The lift chain of a palletizing robot ends in an M12 bolt, and this part ties that bolt to the back of the carriage plate. The bolt stands upright, 25 mm behind the plate's rear face, and is set to height by a nut above and one below. The column's face follows 40 mm behind the carriage, and rail blocks stand 69 mm to each side of the chain. The plate, 20 mm thick, has two counterbored holes for M10 screws, 30 mm to each side of the chain, that come in from its front. In normal work the chain pulls upward with 2.5 kN; if the arm jams, with 6.9 kN. Sixty are needed a year.

The chain pulls 25 mm away from the plate, so the part has to resist being levered off as well as pulled up. A solid block does both: 110 mm wide, 40 mm high and 35 mm deep, with a 12.5 mm upright hole for the bolt. It leaves 5 mm to the column and 14 mm to each rail block.

In a jam the lever is 6.9 kN × 25 mm = 173 N m. The block tips about its upper edge, 20 mm above the screws, so each M10 takes about 4.3 kN; that is well within its preload. Between the screws the block bends like a short beam. Beside the bolt hole 22.5 x 40 mm remains, and the stress there is 17 MPa.

The threads are blind and 18 mm deep, so the screws come from the front and nothing sticks out toward the column. S235 flat bar is sawn to length, drilled, tapped and zinc plated. A bent or welded bracket would save little steel and cost more work.

The model, in CadQuery:

```python
"""Chain anchor. Lies on z = 0, the face that bears on the carriage."""

from math import pi, sin
import cadquery as cq

PITCH = {3: 0.5, 4: 0.7, 5: 0.8, 6: 1, 8: 1.25, 10: 1.5, 12: 1.75, 16: 2, 24: 2, 25: 1.5}
RAIL_25 = dict(w=23, h=22, screw=6, sink=(11, 9), block=(84, 48, 40), under=5.5, holes=(35, 35), tap=8)
BED_T = 3
COLUMN_W = 250
COLUMN_Y = -40
FACE_Y = COLUMN_Y - COLUMN_W / 2
WORM_Y = -116
CHAIN_PITCH = 19.05
SPROCKET_TEETH = 21
SPROCKET_R = CHAIN_PITCH / 2 / sin(pi / SPROCKET_TEETH)
CHAIN_FRONT = WORM_Y - round(SPROCKET_R)
BLOCK_SEAT_DEPTH = 3
LIFT_RAIL_Y = FACE_Y - BED_T
CARRIAGE_Y = LIFT_RAIL_Y - RAIL_25["block"][2] + BLOCK_SEAT_DEPTH
ANCHOR_SIZE, ANCHOR_SCREW_X = (110, 35, 40), 30


def blind_taps(points, d, depth):
    """Blind threads, with the tap drill three pitches deeper."""
    places = cq.Workplane("XY").pushPoints(points)
    threads = places.circle(d / 2).extrude(depth)
    drills = places.circle(round(d - PITCH[d], 1) / 2).extrude(depth + 3 * PITCH[d], combine=False)
    return threads.union(drills)


ANCHOR_SCREWS = [(-ANCHOR_SCREW_X, 0), (ANCHOR_SCREW_X, 0)]

length, t, h = ANCHOR_SIZE
chain_bore = (
    cq.Workplane("XZ", origin=(0, 0, CHAIN_FRONT - CARRIAGE_Y))
    .circle(12.5 / 2)
    .extrude(h / 2, both=True)
)

result = (
    cq.Workplane("XY")
    .box(length, h, t, centered=(True, True, False))
    .cut(chain_bore)
    .cut(blind_taps(ANCHOR_SCREWS, 10, 18))
)
```
